Fixed tooling stands in the middle of our indexing table on a plate that doesn't turn. The same plate holds down the upper bearing and so sets its preload. Datum is the top of the post below it.

The post is 110 mm across, with a 68 mm recess 22 mm deep, eight M10 threads on 88 mm, 20 mm deep, and an O-ring of 104 mm mean diameter in its top face. Round it lies the bearing's shim, 118 mm outside and 110.5 inside, about level with the post.

A lip seal for a 150 mm track sits between 11 and 25 in the turning collar, which ends at 25. The plate is lowered through this seal from its back. Tooling needs eight M10 threads on 110 mm and must clear the collar.

Keep a 50 mm hole open for air lines. Grease lies under the plate and must not come up through it. Three hundred a year.

A plain C45 disc does all of this. It is turned from both sides, drilled and tapped, ground on seal track and pilot, and chromed because a lip runs on it and its top is exposed.

The disc is 150 mm across, so it is its own seal track, and its underside covers the whole 118 mm shim. At 27 mm thick its top stands 2 mm above the turning collar, and tooling that lies flat on it stays clear. The lower edge tapers by 2 mm a side over 4 mm, to open the seal's lip from the back.

A pilot of 67.97 mm, 20 mm long, centres it in the post. The bore is 60 mm.

The clamping screws sit in counterbores 15 mm deep, which sink the 10 mm heads below the face and leave 12 mm of steel under them. An M10 x 30 screw then has 18 mm in the post. The tooling threads are 15 mm deep and blind, so grease cannot rise through them.

The model, in CadQuery:

```python
"""Centre plate."""

from math import radians, tan
import cadquery as cq

SLIP = 0.03
BREAK = 1
LIP_LEAD = 2
LIP_LEAD_L = 4
G14, G12 = 13.16, 20.96  # ISO 228 G1/4 and G1/2
PITCH = {6: 1, 8: 1.25, 10: 1.5, 12: 1.75, 65: 2, 120: 2, G14: 1.337, G12: 1.814}
SCREW_D = 10
SCREWS = 8
CLEAR_D = 11
CBORE_D = 18
UNDER_TAP = 5
UNDER_REAM = 1
BETWEEN = 180 / SCREWS
CENTRE_SEAL = (150, 175, 14)
PLATE_TOP, BORE_D, PLATE_CIRCLE, TOOL_CIRCLE, PLATE_CBORE, TOOL_DEPTH = 290, 60, 88, 110, 15, 15
COLUMN_TOP = 263
PILOT_D = 68
PILOT_L = 20


def turned(*section):
    """Revolves a half section of (diameter, z) corners about z."""
    half = cq.Workplane("XZ").polyline([(d / 2, z) for d, z in section]).close()
    return half.revolve(360, (0, 0), (0, 1))


def tap_drill(d):
    return round(d - PITCH[d] + 0.01, 1)


def blind_hole(d, depth, tapped=True):
    """The room of a tapped or reamed hole under z = 0, with its drilled end."""
    core, end = (tap_drill(d), depth + UNDER_TAP) if tapped else (d - 0.2, depth + UNDER_REAM)
    return turned((0, 0), (d, 0), (d, -depth), (core, -depth), (core, -end), (0, -end - core / 2 * tan(radians(20))))


m10, d, top = blind_hole(SCREW_D, TOOL_DEPTH), CENTRE_SEAL[0], PLATE_TOP - COLUMN_TOP
tool_holes = (
    cq.Workplane("XY", origin=(0, 0, top))
    .polarArray(TOOL_CIRCLE / 2, 0, 360, SCREWS)
    .eachpoint(lambda loc: m10.val().moved(loc), True)
)
plate = (
    turned((BORE_D, -PILOT_L), (PILOT_D - 2 * BREAK, -PILOT_L), (PILOT_D - SLIP, BREAK - PILOT_L), (PILOT_D - SLIP, 0),
           (d - 2 * LIP_LEAD, 0), (d, LIP_LEAD_L), (d, top - BREAK), (d - BREAK, top), (BORE_D, top))
    .faces(">Z").workplane(origin=(0, 0, top))
    .polarArray(PLATE_CIRCLE / 2, BETWEEN, 360, SCREWS)
    .cboreHole(CLEAR_D, CBORE_D, PLATE_CBORE)
    .cut(tool_holes)
)

result = plate
```
